Behind the engine of a remote-controlled mower lies a bay for electrical units. Each side of it needs closing, and its tall sheet bulkhead needs bracing against the frame.

Datum: the lower front corner, at the bulkhead's front face and the floor's underside.

- The bulkhead, 1.2 mm thick, rises from the datum past 300 mm.
- The floor, also 1.2 mm, runs to the rear from the datum and turns up into a lip, whose front face is 126 mm back. A removable rear panel stands against the lip, 127 mm back.
- From the rail up, the hood's side wall covers the bay's side, 47 mm outside the plate.
- The frame's side rail lies flat against the outside, from 78 to 118 mm up, and ends 118 mm behind the datum.
- A sloping control panel passes above, from 359 mm up at 5 mm back to 223 mm up at 127 mm back. Stay clear of it.
- Load: 100 N fore and aft at 225 mm up, from the units' mass over bumps.
- Damp air and cuttings.
- Two per machine, 600 a year.

This is a flat closing plate that also works as a bracket, so I laser-cut it from 2 mm DC01 and leave it unfolded. All its joints are edges or flat laps that can be welded as they are.

It starts at the bulkhead and runs back 126 mm, 8 mm past the end of the rail, so the whole lap on the rail can carry load. It rises 300 mm along the bulkhead. From 25 mm wide at the top, the rear edge slopes down to full width 10 mm above the rail, well inside the control panel's line. The hood covers what the slope leaves open.

The floor's lip sets that length. A plate that ended level with the rail, at 118 mm, would stop 8 mm short of the lip, and leave a slit 78 mm high below the rail through which wet cuttings could come in. At 126 mm the rear edge meets the lip's front face, and a weld closes the corner. The 1 mm left to the removable panel gives that weld room, so that the panel still seats on the lip; above the lip it is the panel's clearance.

Strength is not what sets the gauge. At the rail's top the load's lever is 107 mm: 100 N × 107 mm on a section 2 × 126 mm gives about 2 MPa. The 2 mm is chosen for an easy weld to the 1.2 mm sheets. Corners are rounded by 3 and 10 mm. Bare DC01 would rust in the damp air, so the plate is painted with the frame after welding.

The part in CadQuery (millimetres):

```python
"""Bay end. x runs to the rear and z up; the brief's datum is at x = 406, z = -100, and y = 0 is the middle of the sheet."""

import cadquery as cq

RAIL = (40, 40, 2.5)
RAIL_TOP = 18
RAIL_X = (-460, 524)
CROSS_XS = (-440, 386)
PANEL_BOTTOM = -100
BAY_X = CROSS_XS[1] + RAIL[0] / 2
BAY_END_T = 2
BAY_END_TOP = 200
BAY_END_REAR = RAIL_X[1] + 8  # past the rail's end, to the front face of the floor's lip

end = (
    cq.Workplane("XZ")
    .polyline([
        (BAY_X, PANEL_BOTTOM),
        (BAY_END_REAR, PANEL_BOTTOM),
        (BAY_END_REAR, RAIL_TOP + 10),
        (BAY_X + 25, BAY_END_TOP),
        (BAY_X, BAY_END_TOP),
    ])
    .close()
    .extrude(BAY_END_T / 2, both=True)
    .edges("|Y exc (<X or <Z)")
    .fillet(10)
    .edges("|Y and (<X or <Z)")
    .fillet(3)
)

result = end
```
